A gear guard on a positioner's column splits down its middle so that each half slides out sideways. We need the side-and-end wall of one half, around the pinion. Take the big gear's axis as zero, x toward the pinion and y sideways. The wall starts where a rolled band ends, at x 200, y 190, and follows the edge of a 2 mm lid that ends at x 585 with a 35 mm corner; the other half meets it at y 0. It stands on a flat plate, and a moving plate sweeps past 61 mm above that one, to be cleared by at least 5 mm with the lid on. The pinion's axis is at x 360, and its teeth lie 8 to 50 mm above the plate. They must be greased without taking the guard off, through an opening closed by a standard 30 mm plug for thin panels. 150 a year.

Nothing loads this wall except handling, so 2 mm DC01 is enough. It is a single strip, cut by laser with its hole while flat and then rolled round one corner to 35 mm outside, so it follows the lid's edge for welding.

The moving plate sets the height. With the wall at 53 mm and the lid on top, the guard stands 55 mm high and clears the plate by 6. At the split the strip stops 0.5 mm short of the middle, which leaves 1 mm between the halves and lets them close without fouling.

The greasing hole is 30 mm across and lies opposite the pinion's axis, at x 360. It is centred about half-way up the wall, so it looks straight at the teeth, and 2 mm sheet is within what the plug grips.

The model, in CadQuery:

```python
"""Ported half tail.

The big gear's axis is x = y = 0. The wall is drawn upside down: z = 0 is its edge at the lid, and z = 53 stands on the plate.
"""

import math
import cadquery as cq

MODULE = 5
RING_TEETH = 104
PINION_TEETH = 40
CENTRES = MODULE * (RING_TEETH + PINION_TEETH) / 2
SHEET_T = 2
GUARD_R = 276
GUARD_W = 380
GUARD_L = 585
GUARD_CORNER = 35
HALF_H = 55  # the guard's height with its lid on, 6 clear of the moving plate
GUARD_SPLIT = 1
GREASE_HOLE = 30
GREASE_HOLE_Z = 27
GUARD_ANGLE = math.degrees(math.asin(GUARD_W / 2 / GUARD_R))  # where band and tail meet
GUARD_THROAT = GUARD_R * math.cos(math.radians(GUARD_ANGLE))
HALF_WALL = HALF_H - SHEET_T

tail = (
    cq.Workplane("XY")
    .moveTo(GUARD_L, GUARD_SPLIT / 2)
    .lineTo(GUARD_L, GUARD_W / 2 - GUARD_CORNER)
    .tangentArcPoint((GUARD_L - GUARD_CORNER, GUARD_W / 2), relative=False)
    .lineTo(GUARD_THROAT, GUARD_W / 2)
    .lineTo(GUARD_THROAT, GUARD_W / 2 - SHEET_T)
    .lineTo(GUARD_L - GUARD_CORNER, GUARD_W / 2 - SHEET_T)
    .tangentArcPoint((GUARD_L - SHEET_T, GUARD_W / 2 - GUARD_CORNER), relative=False)
    .lineTo(GUARD_L - SHEET_T, GUARD_SPLIT / 2)
    .close()
    .extrude(HALF_WALL)
)

grease_port = (
    cq.Workplane("XZ", origin=(CENTRES, GUARD_W / 2, GREASE_HOLE_Z))
    .circle(GREASE_HOLE / 2)
    .extrude(SHEET_T)
)

result = tail.cut(grease_port)
```
